Nine of these a year form the backbones of a snake robot's body links, each carrying one pivot, one axle and the valves. Take the pivot axis as origin, x forwards.

The pivot housing has a 22.96 mm spigot, a 42 mm flange on top and three M3 screws from below at radius 18, at 60°, 180° and 300°. A lever turns 60° each way under the part, 2 mm below it; from 24 mm out, the link ahead lies on it at the part's own level. Its two stops hang on M5 studs at (-4.2, ±25.7). At the rear the next lever brings a 6 mm pilot at x = -90 and M3 threads at -98 and -82. The axle block has a key 17.8 x 5.8 mm across x = -58, and M3 threads at (-51.5, 14) and (-64.5, -14). A valve block has M3 threads at x = -40 and -72, and four spacers have M3 studs at x = -31 and -88, y = ±19. Lifting the robot bends the part with 15 N m. Another copy swings 60° each way about x = -135.

The 15 N m of bending decides the thickness. The axle key's slot leaves 28 mm of a 46 mm strip, so 4 mm plate sees 15,000 / (28 × 16 / 6) = 200 MPa against a yield of 240 for 6061-T6. At 3 mm it would be 357.

Beside the pivot, the 23 mm bore would leave 23 mm of a 46 mm strip, or 245 MPa. Ears widen it to 62 mm there, which leaves about 30 mm of metal and 185 MPa. They also carry the stops. The ears end 1 mm ahead of the axis, clear of the link ahead at full swing.

The front is round, 23 mm in radius, and the rear tapers to 14 mm so that the next link's ears can swing past. The housing's three screws are countersunk, since the lever passes 2 mm below the front two and would strike their heads.

The outline is laser cut; bores, pilots and threads are then finished in one jig, which keeps pivot and lever in line.

The part in build123d (millimetres):

```python
"""Chassis plate."""

import math
from build123d import *

PITCH = 135
SWING = 60  # each way, to the buffers
LEAD_IN = 0.3
M3 = 3
M5 = 5
M3_CLEAR = 3.4
M3_SINK = 6.8
PLATE_T = 4
PLATE_W = 46
PLATE_REAR, TAPER_L, TAPER_W, PLATE_CORNER = -111, 20, 14, 3
EAR_FRONT, EAR_REAR, EAR_ROOT, EAR_Y, EAR_BLEND = 1, -10, -24, 31, 2  # ears carry the stops, and leave 30 of width beside the pivot
STANDOFF_XY = [(x, y) for x in (-31, -88) for y in (19, -19)]
AXLE_X = -58
BLOCK_SCREW_XY = [(6.5, 14), (-6.5, -14)]
BLOCK_KEY_L = 18
BLOCK_KEY_W = 6
LEVER_W = 16
LEVER_PILOT_AT = 45
LEVER_PILOT_D = 6
LEVER_SCREWS_AT = (37, 53)
HOUSING_D = 23
STOP_R = 26
BUFFER_D = 17
STOP_ANGLE = SWING + math.degrees(math.asin((LEVER_W + BUFFER_D) / 2 / STOP_R))
TIE_R, TIE_ANGLES = 18, (60, 180, 300)
MANIFOLD_SCREW_X = (-40, -72)
FLIP = Rot(180, 0, 0)


def polar(radius, angle):
    return radius * math.cos(math.radians(angle)), radius * math.sin(math.radians(angle))


def rim(part, z, diameter):
    """The round edges of that diameter at height z."""
    return [e for e in part.edges().filter_by(GeomType.CIRCLE) if abs(e.arc_center.Z - z) < 1e-4 and abs(2 * e.radius - diameter) < 1e-4]


TIE_XY = [polar(TIE_R, a) for a in TIE_ANGLES]
STOP_XY = [polar(STOP_R, a) for a in (STOP_ANGLE, -STOP_ANGLE)]
LEVER_SCREW_XY = [(at - PITCH, 0) for at in LEVER_SCREWS_AT]


def plate_rear_outline(front):
    """A strip that tapers at its rear."""
    half = [(front, PLATE_W / 2), (PLATE_REAR + TAPER_L, PLATE_W / 2), (PLATE_REAR, TAPER_W / 2)]
    return half + [(x, -y) for x, y in reversed(half)]


def plate_holes():
    """Holes for the lever, the axle block and the standoffs."""
    with BuildSketch() as holes:
        with Locations(*LEVER_SCREW_XY, *[(AXLE_X + x, y) for x, y in BLOCK_SCREW_XY]):
            Circle(M3_CLEAR / 2)
        with Locations((LEVER_PILOT_AT - PITCH, 0)):
            Circle(LEVER_PILOT_D / 2)
        with Locations((AXLE_X, 0)):
            SlotOverall(BLOCK_KEY_L, BLOCK_KEY_W, rotation=90)
        with Locations(*STANDOFF_XY):
            Circle(M3 / 2)
    return holes.sketch


ear = [(EAR_FRONT, EAR_Y), (EAR_REAR, EAR_Y), (EAR_ROOT, PLATE_W / 2)]
with BuildPart() as plate:
    with BuildSketch() as outline:
        Polygon(*plate_rear_outline(0), align=None)
        Polygon(*ear, *[(x, -y) for x, y in reversed(ear)], align=None)
        Circle(PLATE_W / 2)
        fillet([v for v in outline.vertices() if v.X > 0 and abs(v.Y) < PLATE_W / 2 and v.Y], EAR_BLEND)
        fillet([v for v in outline.vertices() if v.X < 0 or abs(v.Y) > EAR_Y - 1], PLATE_CORNER)
    extrude(amount=PLATE_T)
    extrude(plate_holes(), amount=PLATE_T, mode=Mode.SUBTRACT)
    Hole(HOUSING_D / 2)
    with Locations(*STOP_XY):
        Hole(M5 / 2)
    with Locations(*[(x, 0) for x in MANIFOLD_SCREW_X]):
        Hole(M3_CLEAR / 2)
    with Locations(*[Pos(x, y) * FLIP for x, y in TIE_XY]):
        CounterSinkHole(M3_CLEAR / 2, M3_SINK / 2, counter_sink_angle=90)
    chamfer(rim(plate, PLATE_T, HOUSING_D), LEAD_IN)

result = plate.part
```
